Customers change our ion pump's feedthrough on site, without seeing its inner end. Design the piece inside the pump that catches the feedthrough's rod and makes contact with it.

The rod comes up from below, up to 3 mm off the axis. It is 7 mm thick and narrows to 5 mm in a cone of 60° included angle. The cone's small end is the datum. Above it come a 2 mm relief, 4.5 mm of M5 thread and a 3.5 mm pilot that ends in a point 1 mm across. The rod is tightened on its cone with 1 Nm.

This piece hangs from a springy strip, 8 mm wide, whose underside is 8.8 mm above the datum. A 4.2 mm hole in the strip lets the rod's point through and gas out.

Round it is an earthed tube of 16 mm bore, while the piece is at −7 kV: keep 3 mm clear. It lives in ultra-high vacuum and is baked at 350 °C. One per pump makes 400 a year.

A blind catch calls for a funnel. The mouth is 7.5 mm across and the rod's point 1 mm, so it is caught from (7.5 − 1) / 2 = 3.25 mm off the axis. The funnel has the rod's own 60° angle, and so also serves as the seat on which the rod comes tight.

The piece is 8 mm across, as wide as the strip that it is welded to. That leaves 4 mm to the earthed tube. Its length is 11 mm: 2.2 of funnel and 8.8 up to the strip.

The M5 thread runs right through, so gas escapes by the hole in the strip and none stays trapped. The rod's 4.5 mm of thread lies wholly inside it.

I turn it from 304L bar, which welds to the strip and bears the bake. But the rod is of 304L too, and bare threads of the two can seize in the bake, so that the customer cannot unscrew the old feedthrough. So the thread and the funnel are plated with 5 µm of silver, over a nickel strike that makes it hold on stainless. This takes 4 × 5 = 20 µm off the thread's pitch diameter. A rod cut to the usual 6g leaves at least 24 µm, so an ordinary 6H tap serves. The end that is welded stays bare, and so do the top 2 mm of the thread: the rod's own thread stops 8.8 − 2 − 4.5 = 2.3 mm below the strip.

The model, in build123d:

```python
"""Connector. Its funnel leads the rod's point into the thread, and is the seat on which the rod comes tight.

z points up from the funnel's mouth, which lies 2.2 mm below the brief's datum.
"""

from math import radians, tan
from build123d import *

LEAD_W = 8
CONNECTOR_L = 11
FUNNEL_D = 7.5
CONE_ANGLE = 30
ROD_SCREW = 5
CONE_TAPER = 2 * tan(radians(CONE_ANGLE))
FUNNEL_L = (FUNNEL_D - ROD_SCREW) / CONE_TAPER
ON_FACE = (Align.CENTER, Align.CENTER, Align.MIN)

with BuildPart() as connector:
    Cylinder(LEAD_W / 2, CONNECTOR_L, align=ON_FACE)
    Hole(ROD_SCREW / 2)  # M5, silvered 5 µm like the funnel, but bare in the top 2 mm, by the weld
    Cone(FUNNEL_D / 2, ROD_SCREW / 2, FUNNEL_L, align=ON_FACE, mode=Mode.SUBTRACT)

result = connector.part
```
